Upper half of the water tank in a window cleaning robot; it is also part of the robot's outer skin. Origin: robot centre on the glass.

- The lower half holds about 57 ml of the 85 ml. Its rim lies at z = 50.1 within arcs of 62.1 mm about x = -72.5 and 75 mm about x = -164, with the corners rounded to 10 mm. Inside a 0.9 mm lip it has a step 1.2 mm deep.
- The joint must stay tight for life.
- Two posts at (-86.5, ±13), top at z = 50.5, take 2.9 mm screws and carry the full tank.
- The opening in the body is bounded by arcs of 58.7 mm about x = -72.5 and 72.2 mm about x = -164, with the corners rounded to 5.2 mm.
- The lid next to it follows z = 81 - x²/1380 - y²/430. The lid's edge is 3.3 mm deep and overhangs the body's neck, an arc of 51.3 mm about x = -72.5, by 0.9 mm. Outside the neck the skin drops to a shoulder, at z = 58 at the robot's end and about 56 at the opening's corners.
- A rubber fill plug has an 11.6 mm stopper and a cap 19 mm wide.
- A duckbill air valve needs a 2.4 mm hole.
- Yearly need: 60,000.

A joint that stays tight for life, without a gasket to age, means welding. Polycarbonate welds well with ultrasound and stands knocks as outer skin. It is moulded.

A flange 1.8 mm thick surrounds the head for the welding horn. Under it runs a tongue 1.1 mm thick and 1.2 mm deep that drops inside the lower half's lip, so melt doesn't show outside. Its tip carries a 0.4 mm ridge, which melts first. Two ears on the flange reach the posts.

The head has 1.8 mm walls, but only 1.2 mm under the plug's cap. It fills the body's opening with 0.2 mm to spare at its foot; its draft widens that to about 0.5 mm at the lid. It adds about 30 ml, so the tank reaches its 85 ml only when filled to the brim. Its top continues the lid's curve inside the neck and the body's shoulder outside it, and is sunk 0.8 mm for the plug's cap.

The filler neck is 11 mm across at its lower end and squeezes the 11.6 mm stopper. The air valve sits beside it, high in the tank. A lip continues the line of the lid next to it; one slide forms the hollow beneath.

CAD program (build123d, mm):

```python
"""Tank top."""

import math
from functools import cache
from build123d import *

AXLE_X = 72.5  # each wheel's axis from the middle
BODY_R = 68.5  # round ends of the housing, at the seam
THIN = 1.8  # wall of the inner mouldings
DRAFT = 1
BLEND = THIN / 2
BASE_Z = 19
NECK_LEAN = 2.5
SHOULDER_Z, SHOULDER_DROP = 58.5, 5.5  # at the ends, and how much lower it would lie at mid-length
NECK_R, NECK_Z = 51.3, 64
WAIST, WAIST_X = 6.3, 64  # the neck is drawn in as a hand grip
SCOOP_Z, SCOOP_KNEE_Z = 38, 45  # the grip's hollow at the skirt, and where it turns up into the neck
SCOOP_X = (37, 51)  # where the shoulder climbs out of the hollow
TOP_Z, DOME_LONG_R, DOME_CROSS_R = 81, 690, 215
COVER_LIP = 0.9
CLEAR_D = 3.4
TANK_R, TANK_BACK_X, TANK_BACK_R, TANK_CORNER = 58.5, -92, 72, 5
TANK_JOINT_Z = 50.5
WELD_R = 62.1
WELD_LEDGE = 3
WELD_CORNER = 10
WELD_LIP, WELD_STEP, WELD_TONGUE, DIRECTOR = 0.9, 1.2, 1.1, 0.4  # a step joint; it stands as before welding, which melts the energy director down
TANK_FLANGE_Z = TANK_JOINT_Z + THIN
FILL_X = -108
FILL_D = 11
PLUG_W = 19
PLUG_NOSE_X = -119
PLUG_SINK = 0.8
VENT_AT, VENT_D = (-117, 14), 2.4
LID_POSTS = [(-14, -13), (-14, 13)]  # from the wheel's axis, along the robot's own x and y: they carry the tank
CUT, KEEP = Mode.SUBTRACT, Mode.INTERSECT


def tan(angle):
    return math.tan(math.radians(angle))


def polar(r, angle):
    return r * math.cos(math.radians(angle)), r * math.sin(math.radians(angle))


def drafted(outline, z0, z1, lean=DRAFT):
    """The outline at z0, narrowing toward z1."""
    solids = []
    for face in outline.faces():
        prism = Solid.extrude(face.moved(Pos(0, 0, z0)), (0, 0, z1 - z0))
        sides = [f for f in prism.faces() if abs(f.normal_at().Z) < 0.5]
        solids.append(prism.draft(sides, Plane((0, 0, z0), z_dir=(0, 0, z1 - z0)), lean) if lean else prism)
    return solids


def posts(places, d, z0, z1, lean=DRAFT):
    """Round bosses or core pins, d across at z0 and narrowing toward z1."""
    high = abs(z1 - z0)
    planes = [Plane((p[0], p[1], z0), z_dir=(0, 0, z1 - z0)) for p in places]
    return [Solid.make_cone(d / 2, d / 2 - high * tan(lean), high, p) if lean else Solid.make_cylinder(d / 2, high, p) for p in planes]


def bosses(places, d, root, tip):
    """Bosses that are d across at their tips."""
    return posts(places, d, tip, root, -DRAFT)


def section(profile):
    """An upright face from its corners (x, z); a third number rounds that corner."""
    with BuildSketch() as outline:
        Polygon(*[p[:2] for p in profile], align=None)
        for p in profile:
            if len(p) == 3:
                fillet(outline.vertices().sort_by_distance(p[:2])[0], p[2])
    return outline.sketch.face().rotate(Axis.X, 90)


def turned(*profile, angle=360):
    """A ring or a sector about z from its section (r, z)."""
    return Solid.revolve(section(profile).rotate(Axis.Z, -angle / 2), angle, Axis.Z)


def stadium(r, half=AXLE_X, x=0):
    with BuildSketch() as plan:
        with Locations((x, 0)):
            SlotCenterToCenter(2 * half, 2 * r)
    return plan.sketch


def floors(part, z):
    return part.faces().filter_by(Plane.XY).filter_by_position(Axis.Z, z - 0.01, z + 0.01)


def roots(part, z):
    """The edges round all that stands on the floor at z."""
    return [edge for floor in floors(part, z) for wire in floor.inner_wires() for edge in wire.edges()]


def over(edges, z):
    return edges.filter_by(lambda edge: edge.bounding_box().min.Z > z)


def ease(x, x0, x1):
    """0 up to x0 and 1 from x1, with a smooth rise between."""
    return (1 - math.cos(math.pi * min(max((x - x0) / (x1 - x0), 0), 1))) / 2


def stations():
    """Places round the housing: x on the centre line, the way outward, and the run along the outline."""
    along = [0, 8, 16, 24, 30, 34, 37, 40, 43, 46, 49, 52, 55, 60, 66]
    quarter = [(x, 90, x) for x in along] + [(AXLE_X, a, AXLE_X + math.radians(90 - a) * NECK_R) for a in (90, 84, 76, 65, 52, 39, 26, 13, 0)]
    run = quarter[-1][2]
    half = quarter + [(x, -a, 2 * run - s) for x, a, s in quarter[-2::-1]]
    ring = half + [(-x, a + 180 if x >= 0 else a, 2 * run + s) for x, a, s in half[1:]]
    return [(x, Vector(*polar(1, a)), s) for x, a, s in ring]


def neck_r(x):
    return NECK_R - WAIST * (1 - ease(abs(x), 0, WAIST_X))


def flank(x, out, count=17):
    """The section at one station: in from beyond the skirt over the shoulder or the grip's hollow, through the cove and up the neck."""
    reach = abs(x + out.X * BODY_R) / (AXLE_X + BODY_R)
    shoulder = SHOULDER_Z - SHOULDER_DROP * (1 - reach**3)
    step, blend = ease(abs(x), *SCOOP_X), ease(abs(x), 5, WAIST_X)
    edge = Vector(BODY_R, SCOOP_Z + (shoulder - 0.4 - SCOOP_Z) * step)
    knee_z = SCOOP_KNEE_Z + (shoulder + 1.2 * (1 - reach**3) - SCOOP_KNEE_Z) * blend
    knee, top = (Vector(neck_r(x) + (NECK_Z - z) * tan(NECK_LEAN), z) for z in (knee_z, TOP_Z + 3))
    start = edge + (edge - knee).normalized() * 5
    cove = 8 + 4 * (1 - reach**3) + 9 * (1 - blend)
    a, b = knee + (start - knee).normalized() * cove, knee + (top - knee).normalized() * cove
    path = Wire([Edge.make_line(start, a), Edge.make_bezier(a, knee, b), Edge.make_line(b, top)])
    return [Vector(x, 0, p.Y) + out * p.X for p in (path.position_at(k / (count - 1)) for k in range(count))]


@cache
def flanks():
    return [flank(x, out) for x, out, _ in stations()[:-1]]


def loop(points):
    return Wire([Edge.make_spline(points, periodic=True, parameters=[s for *_, s in stations()])])


@cache
def crown(inset=0):
    """All that lies under the shoulders and inside the neck, less a wall of inset."""
    grid, rails = flanks(), []
    for j in range(len(grid[0])):
        rail = []
        for i, section in enumerate(grid):
            up = section[min(j + 1, len(section) - 1)] - section[max(j - 1, 0)]
            normal = up.cross(grid[(i + 1) % len(grid)][j] - grid[i - 1][j]).normalized()
            rail.append(section[j] - normal * inset)
        rails.append(rail)
    rails[-1] = [Vector(p.X, p.Y, TOP_Z + 3) for p in rails[-1]]
    foot, wires = loop([Vector(p.X, p.Y, BASE_Z) for p in rails[0]]), [loop(rail) for rail in rails]
    faces = [Face(foot), *Shell.make_loft([foot, wires[0]], ruled=True).faces(), *Shell.make_loft(wires).faces(), Face(wires[-1])]
    return Solid(Shell(faces)).fix()


def dome_z(x, y=0):
    return TOP_Z - x * x / (2 * DOME_LONG_R) - y * y / (2 * DOME_CROSS_R)


@cache
def dome(drop=0):
    """All that lies under the cover's crown, lowered by drop."""
    a, b = AXLE_X + BODY_R + 5, BODY_R + 5
    sag_x, sag_y = TOP_Z - dome_z(a), TOP_Z - dome_z(0, b)
    poles = [[(i * a, j * b, TOP_Z - drop + (-sag_x if i else sag_x) + (-sag_y if j else sag_y)) for j in (-1, 0, 1)] for i in (-1, 0, 1)]
    return Solid.extrude(Face.make_bezier_surface(poles), (0, 0, -TOP_Z))


def tank_plan(r, grow=0, corner=TANK_CORNER, back=0):
    """The tank's lens: an arc about the wheel in front, a flatter one behind."""
    with BuildSketch() as plan:
        with Locations((-AXLE_X, 0)):
            Circle(r + grow)
        with Locations(Pos(TANK_BACK_X - TANK_BACK_R, 0) * Rot(0, 0, 180)):
            Circle(TANK_BACK_R + back + grow, mode=KEEP)
        fillet([v for v in plan.vertices() if abs(v.Y) > 20], corner + grow)
    return plan.sketch


def weld_plan(inset=0, wide=0):
    """The outline of the tank's welded rims, or a band of that width inside it."""
    outline = tank_plan(WELD_R, -inset, WELD_CORNER, WELD_LEDGE)
    return outline - weld_plan(inset + wide) if wide else outline


def plug_plan(grow=0):
    return stadium(PLUG_W / 2 + grow, 12, PLUG_NOSE_X + PLUG_W / 2 + 12)


@cache
def tank_head(inset):
    with BuildPart() as head:
        add(drafted(tank_plan(TANK_R, -inset), TANK_FLANGE_Z - 5 * bool(inset), TOP_Z, 0.9))
        if inset:
            add(crown(inset), mode=KEEP)
        else:
            lip = turned((0, NECK_Z + 1), (NECK_R - 0.5, NECK_Z + 1), (NECK_R + COVER_LIP + 0.1, NECK_Z + 2.4), (NECK_R + COVER_LIP - 0.1, TOP_Z - 6), (0, TOP_Z - 6))
            add([(head.part & crown()).fuse(head.part & lip.moved(Pos(-AXLE_X, 0)))], mode=Mode.REPLACE)
        add(dome(inset * 1.1), mode=KEEP)
        if inset == THIN:
            fillet(over(head.edges(), TANK_FLANGE_Z), BLEND)
    return head.part


def tank_ears():
    return [(x - AXLE_X, y) for x, y in LID_POSTS]


@cache
def make_tank_top():
    fill, tongue_z = [(FILL_X, 0)], TANK_JOINT_Z - WELD_STEP
    with BuildSketch() as flange:
        add(weld_plan())
        for x, y in tank_ears():
            add(stadium(4.2, 3.5, x - 3.5).moved(Pos(0, y)))
    with BuildPart() as top:
        add(tank_head(0))
        add(drafted(flange.sketch, TANK_JOINT_Z, TANK_FLANGE_Z))  # welded to the tub
        fillet(roots(top, TANK_FLANGE_Z), BLEND)
        add(drafted(weld_plan(WELD_LIP + 0.1, WELD_TONGUE), TANK_JOINT_Z, tongue_z, 0))
        add(drafted(weld_plan(WELD_LIP + 0.3, 0.6), tongue_z, tongue_z - DIRECTOR, 30))  # the energy director, all round
        add(tank_head(THIN), mode=CUT)
        add(bosses(fill, FILL_D + 3, TOP_Z, dome_z(FILL_X) - 5.5)[0] & dome(1.3))
        add(bosses([VENT_AT], VENT_D + 2.6, TOP_Z, dome_z(*VENT_AT) - 4)[0] & dome(1.3))
        add(drafted(plug_plan(0.2), NECK_Z, TOP_Z, 0)[0].cut(dome(PLUG_SINK)), mode=CUT)
        add(posts(fill, FILL_D, dome_z(FILL_X) - 5.5, TOP_Z, -DRAFT), mode=CUT)
        add(posts([VENT_AT], VENT_D - 0.1, NECK_Z, TOP_Z, -DRAFT) + posts([VENT_AT], VENT_D + 2.4, dome_z(*VENT_AT) - 0.5, TOP_Z, -DRAFT), mode=CUT)
        add(posts(tank_ears(), CLEAR_D, TANK_JOINT_Z, TANK_FLANGE_Z, 0), mode=CUT)
    return top.part


result = make_tank_top()
```
